On a patrol robot's wheel, the rim opens so that the tyre can be fitted by hand; this part closes its outer side, holds the tyre's outer bead and joins the rim to the hub. About the wheel's axis, the rim's barrel offers a flat end face, a 178 mm bore and six M5 threads on a 192 mm circle. The bead seats at 202 mm and needs a flange 222 mm across. The hub plate, 153 mm across, lies on the outside with a spigot 103.94 mm across and 5 mm long, and four M8 screws on a 129 mm circle that reach 12 mm past its face. A tyre valve, 9 mm across its cap, passes at about 85 mm radius, leaning 20 degrees, 32 degrees round from a barrel screw; the barrel has a slot for it, 12 mm wide and open at the end face. At 1.5 bar the bead pushes outward with some 6.5 kN, and the wheel passes up to 80 N m. We need 120 each year.

Two thicknesses do the work. The outer flange is 5 mm thick and 222 mm across, and retains the bead. Inside 178 mm the disc is 12 mm thick, which gives the M8 screws thread over their full 12 mm reach.

The step between them is a 7 mm long register that fits the barrel's bore with 0.04 mm all round, so the rim runs true however the screws are tightened. The 104 mm hole in the middle does the same for the hub plate.

Six countersunk M5 screws share the bead's push at about 1.1 kN each, and their heads lie flush. Whoever undoes them with air in the tyre lets 6.5 kN drive the rim apart, and a plain face would give no warning. So "LET THE AIR OUT FIRST" is engraved on the outer face between two of these screws, in letters 5 mm high. Its two lines stay clear of the hub plate, and at 0.4 mm deep they leave 4.6 mm of the flange. The valve gets a 17 mm hole centred at 85.5 mm radius, because its leaning stem needs more room through 12 mm of metal than its 9 mm suggests.

The disc is turned from a ring of 6061 plate, which saves turning the centre into chips, then drilled, tapped, countersunk and engraved.

The model, in build123d:

```python
"""Rim disc. z runs outward along the wheel's axis from the hull's outer face: the barrel's end face lies at z = 178, the hub plate's face at z = 183."""

import math
from build123d import *

CLEAR = {3: 3.4, 4: 4.5, 5: 5.5, 6: 6.6, 8: 9, 10: 11}
SINK = 2.24  # ISO 10642 head, in thread diameters
WHEEL_FACE = 183
DISC_D = 222
DISC_T = 5
DISC_PCD = 192
RIM_OUT = WHEEL_FACE - DISC_T
BOSS_D = 104
PLATE_PCD = 129
VALVE_ANGLE = -32
VALVE_HOLE = 17
VALVE_HOLE_R = 85.5
WARNING = [("LET THE AIR", 98), ("OUT FIRST", 89)]  # each line, and how far its middle lies from the axis; between the screws at 60 and 120 degrees, outside the hub plate
WARNING_FONT = 7  # gives capitals 5 mm high
WARNING_DEPTH = 0.4
DISC_SHAPE = [(BOSS_D / 2, RIM_OUT - 7, 0.5), (89 - 0.04, RIM_OUT - 7, 0.8), (89 - 0.04, RIM_OUT), (DISC_D / 2, RIM_OUT, 1.5), (DISC_D / 2, WHEEL_FACE, 0.8), (BOSS_D / 2, WHEEL_FACE, 0.5)]


def polar(radius, angle):
    return radius * math.cos(math.radians(angle)), radius * math.sin(math.radians(angle))


def circle_of(diameter, count, start=0):
    return [polar(diameter / 2, start + 360 * k / count) for k in range(count)]


def at(points, z):
    return [Pos(x, y, z) for x, y in points]


def chamfered(shape):
    """The points of a half section, with its chamfers cut."""
    points = []
    for k, corner in enumerate(shape):
        here = Vector(*corner[:2])
        ends = [Vector(*shape[(k + way) % len(shape)][:2]) for way in (-1, 1)]
        cut = [here + (end - here).normalized() * corner[2] for end in ends] if len(corner) > 2 else [here]
        points += [(p.X, p.Y) for p in cut]
    return points


def half_section(shape):
    with BuildSketch(Plane.XZ) as section:
        with BuildLine():
            Polyline(*chamfered(shape), close=True)
        make_face()
    return section.sketch


DISC_SCREWS, PLATE_BOLTS, VALVE_AT = circle_of(DISC_PCD, 6), circle_of(PLATE_PCD, 4), polar(VALVE_HOLE_R, VALVE_ANGLE)

with BuildPart() as disc:
    revolve(half_section(DISC_SHAPE), Axis.Z)
    with Locations(*at(DISC_SCREWS, WHEEL_FACE)):
        CounterSinkHole(CLEAR[5] / 2, SINK * 5 / 2, counter_sink_angle=90)
    with Locations(*at(PLATE_BOLTS, WHEEL_FACE)):
        Hole(4)
    with Locations((*VALVE_AT, WHEEL_FACE)):
        Hole(VALVE_HOLE / 2)
    with BuildSketch(Plane.XY.offset(WHEEL_FACE)):
        for words, y in WARNING:
            with Locations((0, y)):
                Text(words, WARNING_FONT)
    extrude(amount=-WARNING_DEPTH, mode=Mode.SUBTRACT)

result = disc.part
```
